A robot's turret may turn ±180°, and must hit a stop 1° later at either end. A pin under the turret therefore pushes a sliding piece, which in turn meets a crushable tube.

Datum: the underside of two guide plates, with the slider at mid-travel.
- Guide plates: 19.05 mm thick, 330 long, with a 43 mm slot between them.
- Trough below: 66 mm wide, 310 long, 74 deep; its ends are notched under the plates.
- Pin: 60 mm diameter, on a 280 mm radius. Its end is 77 mm above the datum, the turret's face 115 mm above.
- Tubes: one each way, 50.8 mm diameter, axes 48.6 mm below the datum, near ends 75 mm from the middle.
- At 1° past the half turn the pin is 4.9 mm past the middle, and the tube must be touched.
- Force: 200 kN when a tube starts to fold.
- Dust and splashes can get in. 200 a year.

The slider needs a finger above the plates for the pin, a lug below for the tube, and a long guided body between. That profile is cast in 42CrMo4, and the two side grooves are milled.

Finger and lug are each 40 mm thick. The pin then drives the slider 30 + 20 + 4.9 = 55 mm, and the lug's face, 20 mm from the middle, arrives at 75 mm. Both are 62 mm wide. The finger's weakest section lies 10 mm into its root fillet, where it is 43.4 mm thick and 30 mm below the pin's push: 200,000 × 30 / (62 × 43.4² / 6) = 308 MPa. The lug's is 41 mm thick on a lever of 28.6 mm, which gives 330 MPa.

Pin and tube push 143 mm apart in height, so 28.5 kN m tries to tip the slider. A 280 mm body with 12.5 mm lips above and below the plates carries that. The web between the lips is 42 mm for the 43 mm slot, with 0.5 mm of play above and below.

The finger's 30 mm fillets end 3 mm under the pin.

The model, in build123d:

```python
"""Stop slider."""

import math
from build123d import *

ON_BASE = (Align.CENTER, Align.CENTER, Align.MIN)


def outline(stations, inset=0):
    """A smooth closed line, anticlockwise, round circles (x, y, radius; negative for a hollow) and through the points (x, y) between them."""
    marks = []
    for before, here, after in zip(stations[-1:] + stations, stations, stations[1:] + stations[:1]):
        if len(here) == 3:
            marks.append((Vector(*here[:2]), here[2] - inset))
        else:
            a, b = (Vector(*here) - Vector(*before[:2])).normalized(), (Vector(*after[:2]) - Vector(*here)).normalized()
            way = b if len(before) == 3 else a if len(after) == 3 else (a + b).normalized()
            marks.append((Vector(*here) + Vector(-way.Y, way.X) * inset, 0))
    runs = []
    for (p, r), (q, s) in zip(marks, marks[1:] + marks[:1]):
        way = (q - p).normalized().rotate(Axis.Z, math.degrees(math.asin((r - s) / (q - p).length)))
        out = Vector(way.Y, -way.X)
        runs.append((p + out * r, q + out * s, way))
    edges, points = [], []
    for k, (start, end, way) in enumerate(runs):
        if marks[k][1]:
            edges.append(Edge.make_tangent_arc(runs[k - 1][1], runs[k - 1][2], start))
            points, first = [start], way
        points.append(end)
        if marks[(k + 1) % len(marks)][1]:
            edges.append(Edge.make_line(*points) if len(points) == 2 else Edge.make_spline(points, [first, way]))
    return Wire(edges)


def flat(stations, inset=0):
    return Face(outline(stations, inset))


TURRET_Z = 405
SLIDER, FINGER, FINGER_ROOT, LUG_ROOT, FINGER_TOP = (62, 280), 40, 30, 10, TURRET_Z - 4  # width and length; the thickness of finger and lug
SLIDER_WEB, SLIDER_LIP, SLIDER_SPINE, SLIDER_PLAY = 42, 13, 44, 0.5
TROUGH_FLOOR = 216
TROUGH_TOP = 290
STOP_COVER_THICK = 19.05
LUG_DEPTH, FINGER_HEIGHT = TROUGH_TOP - TROUGH_FLOOR - 2, FINGER_TOP - TROUGH_TOP
SLIDER_HALF = [(FINGER / 2 - 1, 1 - LUG_DEPTH, 1), (FINGER / 2 + LUG_ROOT, -SLIDER_LIP - LUG_ROOT, -LUG_ROOT), (SLIDER[1] / 2 - 3, 3 - SLIDER_LIP, 3), (SLIDER[1] / 2 - 3, STOP_COVER_THICK + SLIDER_LIP - 3, 3),
               (FINGER / 2 + FINGER_ROOT, SLIDER_SPINE + FINGER_ROOT, -FINGER_ROOT), (FINGER / 2 - 2, FINGER_HEIGHT - 2, 2)]
SLIDER_OUTLINE = [*SLIDER_HALF, *[(-y, z, r) for y, z, r in SLIDER_HALF[::-1]]]
SLIDER_GROOVE = (-SLIDER_PLAY, STOP_COVER_THICK + SLIDER_PLAY)

low, high = SLIDER_GROOVE
with BuildPart() as slider:
    with BuildSketch(Plane.YZ):
        add(flat(SLIDER_OUTLINE))
    extrude(amount=SLIDER[0] / 2, both=True)
    with Locations(*[(side * (SLIDER_WEB + SLIDER[0]) / 2, 0, low) for side in (-1, 1)]):
        Box(SLIDER[0], SLIDER[1] + 2, high - low, align=ON_BASE, mode=Mode.SUBTRACT)

result = slider.part
```
